The battery circuit of a small toy ends at this contact. It touches the minus cap of the last LR44 cell, 8.8 mm across, and hands the current to a soldered lead on the other side of the housing floor.

Take the middle of the mounting line on the floor's underside as datum. The cell's centre is 3.9 mm behind it, and its cap lies 0.4 mm below the floor. Two plastic studs, 1.1 mm thick, stand 4.7 mm to the left and right. About 2 mm ahead, an opening 1.8 mm wide and 1.7 mm long passes through the 1.2 mm floor. The lead is 0.6 mm thick and needs a free end to solder to above the floor.

Pressure on the cell should be about 2 N, at up to 0.12 A. Dry indoor use; 300,000 a year.

Spring and solder tag can be one strip, which saves a joint in the circuit. It is 0.15 mm spring steel, nickel plated so that it both solders and touches well, and made in a progressive die.

A bar of 11.6 × 2.6 mm has two 1.2 mm holes for the studs. To the rear runs a leaf 3 mm wide, rising 1.8° towards the cell when loaded. The die forms it 10° further for pressure. Its dimple touches about 2.2 mm beyond the cell's centre, well inside the cap.

To the front, a tag 1.6 mm wide bends through 90° at a 0.9 mm radius and passes up through the opening. It ends 1.7 mm above the floor, enough for the lead. The tag is formed to its final angle, since nothing presses on it.

The part in CadQuery (millimetres):

```python
"""Minus contact, drawn as it sits with the cell in.

The origin is the middle of the mounting line on the floor's underside. z points down to the cell, y to the rear.
"""

import math
import cadquery as cq

SIDES = (1, -1)  # both ways from the middle: right and left, or rear and front
STRIP, STRIP_R = 0.15, 0.9
BAR_W, BAR_L, LEAF_W, TAG_W = 2.6, 11.6, 3, 1.6
STAKE_X = 4.7
STAKE_HOLE_D = 1.2
DIMPLE_D, DIMPLE_H, DIMPLE_AT, LEAF_L, LEAF_RISE = 0.6, 0.1, 4.6, 5.5, 1.8
MINUS_LEAF = [(1.55, LEAF_RISE), (LEAF_L, 0)]
MINUS_TAG = [(1.45, -90), (2, 0)]


def polar(r, angle):
    return cq.Vector(r * math.cos(math.radians(angle)), r * math.sin(math.radians(angle)))


def strip(run, width, way):
    """A bent strip that starts at the origin along way * y, with its upper face, the one against the floor, on z = 0."""
    (flat, turn), (length, _) = run
    quarter = math.copysign(90, turn)
    faces = []
    for lift in (0, STRIP):
        r = STRIP_R + (STRIP - lift if turn > 0 else lift)
        start = cq.Vector(0, lift)
        bend = start + cq.Vector(flat, 0)
        centre = bend + polar(r, quarter)
        arc = [centre + polar(r, turn * t - quarter) for t in (0.5, 1)]
        end = arc[-1] + polar(length, turn)
        faces.append([(way * p.x, p.y) for p in (start, bend, *arc, end)])
    upper, lower = faces
    return (
        cq.Workplane("YZ")
        .moveTo(*upper[0])
        .lineTo(*upper[1])
        .threePointArc(upper[2], upper[3])
        .lineTo(*upper[4])
        .lineTo(*lower[4])
        .lineTo(*lower[3])
        .threePointArc(lower[2], lower[1])
        .lineTo(*lower[0])
        .close()
        .extrude(width / 2, both=True)
    )


def dimple(run, lift):
    """The cone of a flat leaf's dimple, pressed out towards the cell, at a height above the leaf's z = 0 face."""
    (flat, rise), _ = run
    at = cq.Vector(flat, 0) + polar(DIMPLE_AT, rise)
    place = cq.Location((0, at.x, at.y), (1, 0, 0), rise) * cq.Location((0, 0, lift - 0.02))
    cone = cq.Solid.makeCone(DIMPLE_D / 2 + DIMPLE_H + 0.02, DIMPLE_D / 2, DIMPLE_H + 0.02)
    return cq.Workplane(obj=cone.moved(place))


# A bar with two holes for its studs, and an arm to each side
bar = (
    cq.Workplane("XY")
    .box(BAR_L, BAR_W, STRIP, centered=(True, True, False))
    .faces(">Z")
    .workplane()
    .pushPoints([(s * STAKE_X, 0) for s in SIDES])
    .hole(STAKE_HOLE_D)
)

result = (
    bar.union(strip(MINUS_LEAF, LEAF_W, 1))
    .union(dimple(MINUS_LEAF, STRIP))
    .cut(dimple(MINUS_LEAF, 0))
    .union(strip(MINUS_TAG, TAG_W, -1))
)
```
